The cutting head of a harvester hangs on a cradle by two pins, one behind the other, and rolls ±5° about them. Design the rear cheek of the front pin's fork. Another plate forms the front cheek, 80 mm away.

From the pin's axis, with the head level:

- **Pin:** 30 mm. A cap on its end has a tail with an M8 screw, 32 directly above the axis, which must hold in this cheek.
- **Head's cross beam:** 80 x 80 x 6 stainless tube, 1,526 long between its end supports, underside 80 above the axis. Its rear face lies in line with the cheek's inner face.
- **Cradle arms:** inner faces 370 to each side, tops 40 above the axis.

The front pin carries about 14 kN at rest, shared by both cheeks; allow double for jolts. The beam alone is too weak at its middle, so the cheek should help it. It is hosed daily. 25 a year.

At rest, 14 kN in the middle of the beam gives 5.3 kN m, or 143 MPa in the bare tube, and jolts would double that past yield. So the cheek grows wings along the beam's rear face, 340 to each side. Where they end, the moment is down to 7 kN x 0.42 m, which is 79 MPa at rest and about 160 in a jolt.

The wings stop 30 short of the cradle arms. Their undersides leave the fork in an 80 mm radius and rise to 90 above the axis at the ends, and the top edge is at 150. The top edge and the wings' ends therefore lie on the beam's face, with room for a fillet weld.

It is 10 mm stainless 304 like the beam, laser-cut, then drilled and tapped. The pin's hole is 30.3 mm, and 7 kN on it presses with only 23 MPa. The M8 thread above it holds the cap's tail.

CAD program (OpenSCAD, mm):

```openscad
// Front roll fork.

$fn = 180;

PIN_D = 30;
FORK_T = 10;
FORK_HOLE = PIN_D + 0.3;
KEEPER_D = 8;
KEEPER_AT = 32;  // a screw this far from the axis holds the cap, and with it the pin, to one side of the fork
WALL_LOW = -130;
ROLL_W = -290;
FORK_WING = 340;  // the front roll fork stiffens its beam this far to each side

eps = 0.1;

function unit(v) = v / norm(v);

// The arc of radius r that rounds corner p between its neighbours.
function arc(before, p, after, r) =
    let (
        a = unit(before - p),
        b = unit(after - p),
        half = acos(a * b) / 2,
        centre = p + unit(a + b) * r / sin(half),
        start = p + a * r / tan(half) - centre,
        from = atan2(start.y, start.x),
        sweep = sign(cross(-a, b)) * (180 - 2 * half),
        steps = ceil($fn * abs(sweep) / 360)
    )
    [for (i = [0 : steps]) centre + r * [cos(from + sweep * i / steps), sin(from + sweep * i / steps)]];

// A polygon through corners [x, y, radius].
module outline(corners) {
    n = len(corners);
    xy = [for (c = corners) [c.x, c.y]];
    polygon([
        for (i = [0 : n - 1])
            each arc(xy[(i + n - 1) % n], xy[i], xy[(i + 1) % n], corners[i][2])
    ]);
}

// For a pin, and tapped for its cap's tail in that direction.
module fork_holes(angle) {
    translate([0, 0, -eps])
        cylinder(d = FORK_HOLE, h = FORK_T + 2 * eps);
    rotate(angle)
        translate([KEEPER_AT, 0, -eps])
            cylinder(d = KEEPER_D, h = FORK_T + 2 * eps);
}

foot = [for (s = [-1, 1]) [s * 28, -38, 30]];

top = WALL_LOW - 10 - ROLL_W;
wing = [[75, 45, 80], [FORK_WING, top - 60, 10], [FORK_WING, top, 10]];
other_wing = [for (i = [len(wing) - 1 : -1 : 0]) [-wing[i].x, wing[i].y, wing[i][2]]];

difference() {
    linear_extrude(height = FORK_T)
        outline(concat(foot, wing, other_wing));
    fork_holes(90);
}
```
